A pill-shaped remote control, 49 × 29 mm, docks by magnet on a fan, and this is its back. Measure from the docking plane and the pill's centre, x toward the keys. The dock's 2 mm high rim is a funnel, 47.6 × 27.6 mm at its floor and opening at 35°. A 10 × 2 mm magnet must sit at the centre, as near the dock as possible. The upper shells, with 1.2 mm walls, meet this part 2.5 mm up, and the circuit board's underside lies 3.4 mm up. Two 1.7 mm screws pass at x = −3, y = ±8.2. An M2 × 6 screw at x = −19.6 closes the battery cover and must stay captive, by a 4.2 × 0.4 mm retaining washer. Keys press the board with 2 N, one of them at x = 10. Yearly need: 100,000.

The magnet's pull falls quickly with distance, so the ABS floor is only 1.2 mm thick. The magnet is glued into a 10.2 mm pocket on it. The bottom edge is rounded by 2 mm, which lets the part drop into the funnel with about 0.2 mm of play.

A lip 1 mm thick rises inside the upper shells to 3.4 mm. It locates them and carries the board's edge. Screw bosses support the board further in, and a small post stands under the key at x = 10.

The 1.7 mm screws have 3.6 mm wells for their heads. The M2 screw has a well from below and a 0.5 mm deep pocket from above for its retaining washer, with a land between them. The board closes the pocket, so the screw stays with the base when the cover comes off. All of this draws straight, so the mould needs no slides.

The part in FreeCAD (millimetres):

```python
"""Remote base."""

import math
import FreeCAD as App
import Part
from FreeCAD import Vector

DRAFT, BOSS_DRAFT = 0.6, 1
PLAY = 0.2
REMOTE_L = 49
REMOTE_W = 29
REMOTE_H = 9.5
REMOTE_SEAM = 2.5
KEY_X = 10
REMOTE_WALL = 1.2
REMOTE_BOARD_Z = 3.4
STEM_D = 1.6
FACE_SCREWS, COVER_SCREW = [(-3, -8.2), (-3, 8.2)], (-19.6, 0)
COVER_WELL = 4.4
COVER_SEAT = 1.7
RETAINER = (4.2, 2, 0.4)
MAGNET_D = 10
CLEAR_17 = 1.9
WELL_17 = 3.6
CLEAR_22 = 2.4
WELL_FLOOR = 1.6


def tan(angle):
    return math.tan(math.radians(angle))


SLOPE = tan(DRAFT)


def posts(d, start, end, spots=((0, 0),), draft=BOSS_DRAFT):
    """Drafted round posts or holes along z: d across at start, wider toward end."""
    high = abs(end - start)
    direction = Vector(0, 0, 1 if end > start else -1)
    return [
        Part.makeCone(d / 2, d / 2 + high * tan(draft), high, Vector(x, y, start), direction)
        for x, y in spots
    ]


def pin_holes(d, floor, mouth, spots):
    """Cored holes, d across at the mouth."""
    return posts(d - 2 * abs(mouth - floor) * SLOPE, floor, mouth, spots, DRAFT)


def pill(grow, z):
    """The remote's outline at height z."""
    x = (REMOTE_L - REMOTE_W) / 2
    r = REMOTE_W / 2 + grow
    outline = [
        Part.LineSegment(Vector(-x, -r, z), Vector(x, -r, z)),
        Part.Arc(Vector(x, -r, z), Vector(x + r, 0, z), Vector(x, r, z)),
        Part.LineSegment(Vector(x, r, z), Vector(-x, r, z)),
        Part.Arc(Vector(-x, r, z), Vector(-x - r, 0, z), Vector(-x, -r, z)),
    ]
    return Part.Face(Part.Wire([curve.toShape() for curve in outline]))


lip = -REMOTE_WALL - PLAY
base = pill(0, 0).extrude(Vector(0, 0, REMOTE_SEAM))
base = base.makeFillet(2, [e for e in base.Edges if e.CenterOfMass.z < 0.01])
base = base.fuse(pill(lip, REMOTE_SEAM).extrude(Vector(0, 0, REMOTE_BOARD_Z - REMOTE_SEAM)))
base = base.cut(pill(lip - 1, REMOTE_WALL).extrude(Vector(0, 0, REMOTE_H)))
base = base.fuse(posts(MAGNET_D + 3, REMOTE_BOARD_Z, REMOTE_WALL))
base = base.cut(posts(MAGNET_D + PLAY, REMOTE_WALL, REMOTE_H))
base = base.fuse(posts(STEM_D, REMOTE_BOARD_Z, REMOTE_WALL, [(KEY_X, 0)]))
base = base.fuse(posts(WELL_17 + 2, REMOTE_BOARD_Z, REMOTE_WALL, FACE_SCREWS))
base = base.cut(posts(WELL_17, REMOTE_BOARD_Z - WELL_FLOOR, 0, FACE_SCREWS))
base = base.cut(pin_holes(CLEAR_17, 0, REMOTE_BOARD_Z, FACE_SCREWS))
# The cover's screw is captive in a retaining washer, which is shut in under the board
base = base.fuse(posts(COVER_WELL + 2, REMOTE_BOARD_Z, REMOTE_WALL, [COVER_SCREW]))
base = base.cut(posts(COVER_WELL, COVER_SEAT, 0, [COVER_SCREW]))
base = base.cut(posts(COVER_WELL, REMOTE_BOARD_Z - RETAINER[2] - 0.1, REMOTE_BOARD_Z, [COVER_SCREW]))
base = base.cut(pin_holes(CLEAR_22, 0, REMOTE_BOARD_Z, [COVER_SCREW]))

result = base.removeSplitter()
Part.show(result)
```
